- Closes the two service windows in a drone's side wall. Eight walls an aircraft, so 1,600 a year.
- Datum: middle of the wall's flat outer face, x outward, y along the wall.
- Windows: 18 wide and 22 high, centred at y = ±15.
- At y = ±31.9 the wall turns outward by 58°, with a 12 mm radius, into two wings.
- Two tapping screws of 2.2 mm, with 4.2 mm heads, enter along x at y = ±37. That is on the wings.
- The wall is 36 mm high and 2.5 mm thick. It can be recessed by up to 1.5 mm to suit the panel, and deeper round the two screws, and the two should finish flush.
- No load but handling; outdoors, dry.

At 1,600 a year a mould pays, and PA6-GF30 stays stiff in a thin skin. The panel is 1.3 mm thick, so the wall keeps 1.2 mm under it. It is 88 mm long and 32 mm high, which covers both windows with 5 mm to spare above and below, and it narrows toward the screws.

The screws are the awkward part. They enter along x, but the wings slope steeply there, so a head would sit on a slant. Each screw therefore gets a round well, 8 mm outside at its foot, that runs in from the sloping face to a flat floor 1.3 mm thick. The head sinks into it.

Wells and bores widen outward by about 1° a side. With the wings 32° off the draw, the whole panel leaves a plain mould along x. The face carries a small raised figure, 0.8 mm high.

The part in CadQuery (millimetres):

```python
"""Side panel. x counts from the middle of the drone, so the brief's datum lies at x = 152.3."""

import math
import cadquery as cq

HUB_HALF = 18
HUB_FLAT = 31.5
HUB_CORNER_R = 12
WALL_FACE = 152.3
WING_ANGLE = 32
WING_L = 48
PANEL_T, PANEL_SCREW_Y = 1.3, 37
PANEL_OUTLINE = [(-31, -16), (31, -16), (44, -4), (44, 4), (31, 16), (-31, 16), (-44, 4), (-44, -4)]


def polar(r, angle):
    return r * math.cos(math.radians(angle)), r * math.sin(math.radians(angle))


def cones(x, d0, d1, length):
    """A cone along +x at each panel screw."""
    cone = cq.Solid.makeCone(d0 / 2, d1 / 2, length, cq.Vector(x, PANEL_SCREW_Y, 0), cq.Vector(1, 0, 0))
    return cq.Workplane(obj=cone).mirror("XZ", union=True)


def wall_line(depth, reach):
    """Half of a side wall in plan, at that depth under its outer face: start and end of the corner's arc, end of the wing."""
    along, inward = cq.Vector(*polar(1, WING_ANGLE)), cq.Vector(*polar(1, WING_ANGLE + 90))
    slope = math.tan(math.radians(45 - WING_ANGLE / 2))
    outer = cq.Vector(WALL_FACE, HUB_FLAT + 0.4)
    corner = outer + cq.Vector(-depth, depth * slope)
    tangent = (HUB_CORNER_R + depth) * slope
    points = corner - cq.Vector(0, tangent), corner + along * tangent, outer + along * reach + inward * depth
    return [(p.x, p.y) for p in points]


def wall_band(front, back, reach=WING_L, half=HUB_HALF):
    """The layer of a side wall between two depths."""
    flat0, wing0, end0 = wall_line(front, reach)
    flat1, wing1, end1 = wall_line(back, reach)
    return (
        cq.Workplane("XY")
        .moveTo(end0[0], -end0[1])
        .lineTo(wing0[0], -wing0[1])
        .tangentArcPoint((flat0[0], -flat0[1]), relative=False)
        .lineTo(*flat0)
        .tangentArcPoint(wing0, relative=False)
        .lineTo(*end0)
        .lineTo(*end1)
        .lineTo(*wing1)
        .tangentArcPoint(flat1, relative=False)
        .lineTo(flat1[0], -flat1[1])
        .tangentArcPoint((wing1[0], -wing1[1]), relative=False)
        .lineTo(end1[0], -end1[1])
        .close()
        .extrude(half, both=True)
    )


def panel_prism():
    outline = cq.Sketch().polygon([*PANEL_OUTLINE, PANEL_OUTLINE[0]]).vertices().fillet(3)
    return cq.Workplane("YZ", origin=(WALL_FACE - 12, 0, 0)).placeSketch(outline).extrude(50)


def slot(length, width):
    return cq.Workplane("YZ", origin=(WALL_FACE, 17, 0)).slot2D(length, width, 90).extrude(0.8)


seat = WALL_FACE - PANEL_T
bosses = wall_band(0, 14).intersect(cones(seat, 8, 8.8, 22))
screw_holes = (
    cq.Workplane("YZ", origin=(seat, 0, 0))
    .pushPoints([(-PANEL_SCREW_Y, 0), (PANEL_SCREW_Y, 0)])
    .circle(2.5 / 2)
    .extrude(PANEL_T)
)

result = (
    wall_band(0, PANEL_T)
    .intersect(panel_prism())
    .union(bosses)
    .union(slot(20, 12).cut(slot(17, 9)))
    .union(slot(10, 3))
    .cut(cones(WALL_FACE, 5.2, 6, 22))
    .cut(screw_holes)
)
```
